- Right rear corner of a counterbalanced truck: closes the body, adds 40 kg or more of ballast and carries a safety scanner.
- Datum: x from the centre line, y forward from the rear, z from the floor.
- Bolts to a flat plate at y = 130, with M16 screws from the front at (x, z) 290, 416; 400, 416; 460, 240; 460, 340. They reach 25 into the corner.
- Rear panel ends at x = 213. Side cover starts at y = 131, its face at x = 500. An upper side cover starts above the corner, at z = 620.
- A hood stands over it without touching: its lower edge is at z = 447, and up to z = 616 it reaches out to x = 442.
- Scanner dish, 164 across, centred at x 408, y 86, top at z 138. Four M8 studs, 16 long, at (x, y) 456, 111; 436, 40; 380, 40; 360, 111 need level seats at z = 176. The scanner itself reaches z = 162.
- Carries under 2 kg there. Takes knocks.
- 200 a year.

The corner has to be heavy, rounded and shaped to its neighbours. Cast iron in sand gives weight and form together, and a pattern is affordable at 200 a year.

It starts at x = 217, 4 from the rear panel, and flares to 500 to meet the side cover. A horn rises beside the hood to z = 616. Faces along the direction of draw have at least 1.2 degrees of draft.

A pocket 96 deep in the hidden front face leaves a 34 mm rear wall, which avoids one 130 mm lump that would cool unevenly. About 45 kg remains.

Underneath, a recess with its roof near z = 172 gives the scanner room. Cast surfaces are neither level nor exact, so the front face is cast with 3 mm to spare and milled flat to y = 130, where it bolts to the plate. Square to it, four 20 mm spot faces are cut at z = 176 and tapped M8, 19 deep. The M16 threads are 30 deep.

CAD program (CadQuery, mm):

```python
"""Right skirt corner."""

from math import radians, tan
import cadquery as cq

WIDTH = 1050
CORNER_D = 130
SEAM_X, SEAM, SKIRT_Z, LIP_Z, BEVEL_Z, RIM_Z, HORN_Z, HORN_X = 215, 4, 172, 128, 410, 440, 616, 447
BEVEL_R = 6
CORNER_BOLTS, CORNER_POCKET, POCKET_DEPTH = [(290, 416), (400, 416), (460, 240), (460, 340)], (258, 440, 212, 398), 96
DISH_AT = (408, 86)
DISH_Z = 114
DISH_H = 24
DISH_POST_L, DISH_SHIM, POST_SEAT_D = 35, 3, 20  # the dish hangs on posts, and the shims on top of them are picked, 1 to 5 thick, to level the scan plane
POST_SEAT_Z = DISH_Z + DISH_H + DISH_POST_L + DISH_SHIM
DISH_POSTS = [(48, 25), (28, -46), (-28, -46), (-48, 25)]
GUARD_T = 25
COVER_X = WIDTH / 2 - GUARD_T
PITCH = {3: 0.5, 4: 0.7, 5: 0.8, 6: 1, 8: 1.25, 10: 1.5, 12: 1.75, 16: 2, 16.66: 1.337, 18: 1, 20: 2.5, 25: 1.5}


def outline(points):
    """A polygon; a third number rounds that corner."""
    corners = [p[:2] for p in points]
    sketch = cq.Sketch().polygon([*corners, corners[0]])
    for p in points:
        if len(p) > 2:
            sketch.reset().vertices(cq.selectors.NearestToPointSelector((*p[:2], 0))).fillet(p[2])
    return sketch.reset()


def oblong(u0, u1, v0, v1, r):
    return outline([(u0, v0, r), (u1, v0, r), (u1, v1, r), (u0, v1, r)])


def drill(body, places, d, depth):
    return body.cut(places.circle(d / 2).extrude(depth))


def tap(body, places, m, depth):
    """A thread at its major diameter, and the core hole three pitches deeper."""
    body = drill(body, places, m, depth)
    return drill(body, places, round((m - PITCH[m]) * 20) / 20, depth + 3 * PITCH[m])


def skirt_corner_casting():
    """Cast iron, a part of the counterweight. Every face along y has draft."""
    # It meets the side cover in an upright seam
    x0, draft = SEAM_X + SEAM / 2, CORNER_D * tan(radians(1.2))
    plan = outline([(x0 + draft, 0), (464, 0, 55), (467, 92, 25), (COVER_X - 0.3, 118, 6), (COVER_X, CORNER_D), (x0, CORNER_D)])
    profile = outline([(-1, LIP_Z + draft), (CORNER_D, LIP_Z), (CORNER_D, HORN_Z), (116, HORN_Z - 1), (88, 500, 150), (-1, BEVEL_Z - 1)])
    body = (
        cq.Workplane("XY", origin=(0, 0, LIP_Z - 10))
        .placeSketch(plan)
        .extrude(HORN_Z)
        .intersect(cq.Workplane("YZ").placeSketch(profile).extrude(WIDTH))
    )

    def seat(y, grow):
        sketch = outline([(0, RIM_Z - grow), (HORN_X + grow, RIM_Z - grow, 90 + grow), (HORN_X + grow, HORN_Z + 20), (0, HORN_Z + 20)])
        return sketch.moved(cq.Location(cq.Vector(0, 0, -y)))

    body = body.cut(cq.Workplane("XZ").placeSketch(seat(-1, draft), seat(CORNER_D + 1, 0)).loft(ruled=True))  # room for the hood

    bevel = body.faces().filter(lambda f: f.BoundingBox().zmin > BEVEL_Z - 2 and f.normalAt().y < -0.5)
    body = (
        bevel.edges()
        .filter(lambda e: e.Center().x > x0 + 10 and (e.BoundingBox().zlen > 1 or e.Center().z < RIM_Z))
        .fillet(BEVEL_R)
    )

    # the scanner's dish hangs in it
    slope = draft / CORNER_D
    below = (
        cq.Workplane("YZ")
        .polyline([(-10, LIP_Z - 20), (CORNER_D + 10, LIP_Z - 20), (CORNER_D + 10, SKIRT_Z - 10 * slope), (-10, SKIRT_Z + (CORNER_D + 10) * slope)])
        .close()
        .extrude(WIDTH + 10)
    )
    field = (
        cq.Workplane("XY", origin=(0, 0, LIP_Z - 10))
        .placeSketch(outline([(x0 + 10, -2), (WIDTH, -2), (WIDTH, CORNER_D + 2), (315, CORNER_D + 2), (290, 50, 60)]))
        .extrude(100)
        .intersect(below)
        .faces(">Z")
        .edges()
        .filter(lambda e: e.BoundingBox().xmax < 320)
        .fillet(4)
    )
    return body.cut(field)


def skirt_corner_pocket():
    return (
        cq.Workplane("XZ", origin=(0, CORNER_D, 0))
        .placeSketch(oblong(*CORNER_POCKET, 20))
        .extrude(POCKET_DEPTH, taper=2)
        .faces("<Y")
        .edges()
        .fillet(10)
    )


POST_SEATS, POST_THREAD = [(DISH_AT[0] + u, DISH_AT[1] + v) for u, v in DISH_POSTS], 19

bolts = cq.Workplane("XZ", origin=(0, CORNER_D, 0)).pushPoints(CORNER_BOLTS)
posts = cq.Workplane("XY", origin=(0, 0, POST_SEAT_Z)).pushPoints(POST_SEATS)

part = skirt_corner_casting().cut(skirt_corner_pocket())
part = tap(part, bolts, 16, 30)
part = drill(part, posts, POST_SEAT_D, SKIRT_Z - POST_SEAT_Z)  # spot faces on one level, square to the milled front face
part = tap(part, posts, 8, POST_THREAD)

result = part
```
